Inside a robot's elbow, six cable plugs meet six sockets, and this part holds the sockets. Three motor sockets have bodies of 9.8 × 13.8 mm, three encoder sockets 8.3 × 12.9 mm. All snap into a panel 2 mm thick with 0.1 mm of play on each side, and have ears that reach 1.5 mm beyond both short ends. Two M3 standoffs, 52 mm apart, carry the part. It goes in with its sockets through a window of 76 × 48 mm with 12 mm corner radii, centred over the standoffs. Depot staff push plugs in and pull them out by hand, with one hand's room. Production is 400 robots a year, one part in each.

The sockets' latches set the thickness at 2 mm. Steel S235 at that thickness stays stiff under a hand's push between two standoffs, and laser cutting makes all the windows in one pass. Zinc plating keeps it from rusting.

At 64 × 42 mm the plate passes the mouth of the housing's window with 6 mm to spare at each end and 3 mm at each side. The sockets stand in two rows of three, 14 mm apart along the row and 21 mm between rows. The narrowest web between windows is 4 mm, and the ears of the two rows stay clear of each other.

Motor windows are 10 × 14 mm and encoder windows 8.5 × 13.1 mm, so a motor socket can't be fitted in an encoder's place. The two 3.4 mm screw holes lie on the centre line outside the sockets, where a driver reaches them.

The three plugs of each kind are alike. With two encoder plugs swapped, a joint's driver follows another joint's encoder, and the arm can run away. So each window has its joint's name, engraved 2.5 mm high by the same laser in the 7.4 mm strip between the rows, on its own window's half of the strip. The lines are 0.2 mm deep, which a zinc coat of about 0.01 mm doesn't fill. Seen from the plugs' side with y up, the names are J4, J6, J4 in the upper row and J5, J6, J5 in the lower. The sockets of one kind also fit each other's windows, so the harness's designer is asked for a printed sleeve with the joint's name on each plug's tail, 4 mm thick, and on each socket's lead, 5 or 6.5 mm thick. Without these sleeves the names can't show which plug or socket belongs at a window.

The part in CadQuery (millimetres):

```python
"""Plug plate."""

import math
import cadquery as cq

CLEARANCE = {3: 3.4, 4: 4.5, 5: 5.5, 6: 6.6, 8: 9, 10: 11, 12: 13.5}

PLUG_PLATE = (64, 42)
PLUG_PLATE_T = 2
PLUG_PILLARS = [(-26, 0), (26, 0)]
PLUG_POINTS = [(x, y) for y in (-10.5, 10.5) for x in (-14, 0, 14)]
MOTOR_CONNECTOR, ENCODER_CONNECTOR = (9.8, 13.8), (8.3, 12.9)  # six poles at 4.2 pitch, eight at 3: a motor's plug doesn't enter an encoder's socket
CONNECTOR_POINTS = {MOTOR_CONNECTOR: (0, 4, 5), ENCODER_CONNECTOR: (1, 2, 3)}  # their places on the plate
CONNECTOR_PLAY = 0.1
JOINT_NAMES = ("J5", "J6", "J5", "J4", "J6", "J4")  # in the order of PLUG_POINTS: like plugs must not be swapped
MARK_LINE, MARK_DEPTH, MARK_Y = 0.3, 0.2, 1.6  # y: from the plate's centre line to a name's; it clears the sockets' latches
STROKES = {  # corners of each letter's line, from the letter's middle
    "J": [(-0.6, -0.6), (-0.6, -1.1), (0.6, -1.1), (0.6, 1.1)],
    "4": [(0.2, -1.1), (0.2, 1.1), (-0.6, -0.4), (0.6, -0.4)],
    "5": [(0.6, 1.1), (-0.6, 1.1), (-0.6, 0.1), (0.6, 0.1), (0.6, -1.1), (-0.6, -1.1)],
    "6": [(0.5, 1.05), (-0.6, 0.1), (-0.6, -1.1), (0.6, -1.1), (0.6, 0.1), (-0.6, 0.1)],
}


def engraved(name, x, y):
    """A joint's name in the face toward the plugs, stroke by stroke."""
    letters = [[(x + side + u, y + v) for u, v in STROKES[letter]] for side, letter in zip((-1, 1), name)]
    strokes = [pair for letter in letters for pair in zip(letter, letter[1:])]
    return [
        cq.Workplane(cq.Plane(((a + c) / 2, (b + d) / 2, PLUG_PLATE_T - MARK_DEPTH), (c - a, d - b, 0), (0, 0, 1)))
        .rect(math.dist((a, b), (c, d)) + MARK_LINE, MARK_LINE)
        .extrude(PLUG_PLATE_T)
        for (a, b), (c, d) in strokes
    ]


plate = (
    cq.Workplane("XY")
    .box(*PLUG_PLATE, PLUG_PLATE_T, centered=(True, True, False))
    .edges("|Z")
    .fillet(6)
    .faces(">Z")
    .workplane()
    .pushPoints(PLUG_PILLARS)
    .hole(CLEARANCE[3])
)

for size, points in CONNECTOR_POINTS.items():
    windows = (
        cq.Workplane("XY")
        .pushPoints([PLUG_POINTS[k] for k in points])
        .rect(*(side + 2 * CONNECTOR_PLAY for side in size))
        .extrude(PLUG_PLATE_T)
        .edges("|Z")
        .fillet(0.5)
    )
    plate = plate.cut(windows)

for name, (x, y) in zip(JOINT_NAMES, PLUG_POINTS):
    for stroke in engraved(name, x, math.copysign(MARK_Y, y)):
        plate = plate.cut(stroke)

result = plate
```
